The right pedal of an exercise bike turns on this part, which stands out from the crank arm.

Datum: the outer face of the crank's eye; distances run outward.

- Eye: 16 mm thick, tapped 9/16-20, right-handed. A 15 mm pedal spanner tightens the joint.
- The pedal has two oiled sintered bushes: bore 14 mm from 16 to 30 mm, and bore 12 mm from 69 to 81 mm. Their flanged outer faces, at 16 and 81 mm, can take end thrust.
- Beyond the outer bush the pedal is hollow to 94 mm and open from below.
- The pedal must turn freely, stay on when pulled outward, and have no more than 0.5 mm of end play.
- Load: 900 N on the pedal's middle, at 58 mm, repeated each turn.
- 30,000 a year.

The highest stress is in the thread, at the crank's face: 900 N x 58 mm = 52 Nm on a root of about 12.7 mm, or 260 MPa, repeated each turn. That calls for 42CrMo4, hardened. The blank is cold headed and the thread rolled, so little steel is cut away; the journals are ground.

The journals step down outward, so the spindle slides into the pedal from the crank's side. Next to the thread, which is 15 mm long, comes an 18 mm collar with two flats for the spanner. It ends at 15.8 mm, just short of the inner bush.

The journals are 13.96 and 11.96 mm, 0.04 mm under their bushes. Past the outer bush, a 10 mm groove takes a snap-on clip, fitted from below. With 0.2 mm at each end and 0.05 mm in the groove, the pedal has 0.45 mm of play. The groove lies at the free end, where nothing bends the spindle.

CAD program (CadQuery, mm):

```python
"""Right spindle."""

import cadquery as cq

SIDES = (1, -1)  # of the spindle's axis, one for each flat
WALL = 3
PEDAL_THREAD = 14.29
PEDAL_IN = 18
SPINDLE_END = 86
INNER_BUSH, OUTER_BUSH, BUSH_FLANGE = (14, 18, 14), (12, 16, 12), 2  # bore, outside, length
KEEL = (68, 40, 16)
KEEL_END = KEEL[0] + KEEL[2] / 2 + WALL
CLIP_Z = KEEL_END + BUSH_FLANGE + 0.2


def spun(profile):
    """A profile (radius, z) revolved about z."""
    return cq.Workplane("XZ").polyline(profile).close().revolve(360, (0, 0, 0), (0, 1, 0))


def stepped(*steps):
    """A pin's profile from (diameter, from, to)."""
    return [(0, steps[0][1]), *((d / 2, z) for d, z0, z1 in steps for z in (z0, z1)), (0, steps[-1][2])]


SPANNER = (15, 0, PEDAL_IN - BUSH_FLANGE - 0.2)  # flats: across, from, to
JOURNALS = [(INNER_BUSH[0] - 0.04, SPANNER[2], PEDAL_IN + INNER_BUSH[2]), (OUTER_BUSH[0] - 0.04, PEDAL_IN + INNER_BUSH[2] + 3, SPINDLE_END)]  # diameter, from, to
CLIP_GROOVE = (10, CLIP_Z, CLIP_Z + 1.25)  # at the free end, where nothing bends the spindle
SPINDLE = [(PEDAL_THREAD, -15, 0), (18, *SPANNER[1:]), JOURNALS[0], (*JOURNALS[1][:2], CLIP_Z), CLIP_GROOVE, (JOURNALS[1][0], CLIP_GROOVE[2], SPINDLE_END)]

flats = (
    cq.Workplane("XY", origin=(0, 0, sum(SPANNER[1:]) / 2))
    .pushPoints([(0, s * (SPANNER[0] / 2 + 3)) for s in SIDES])
    .box(30, 6, SPANNER[2] - SPANNER[1])
)

result = spun(stepped(*SPINDLE)).cut(flats)
```
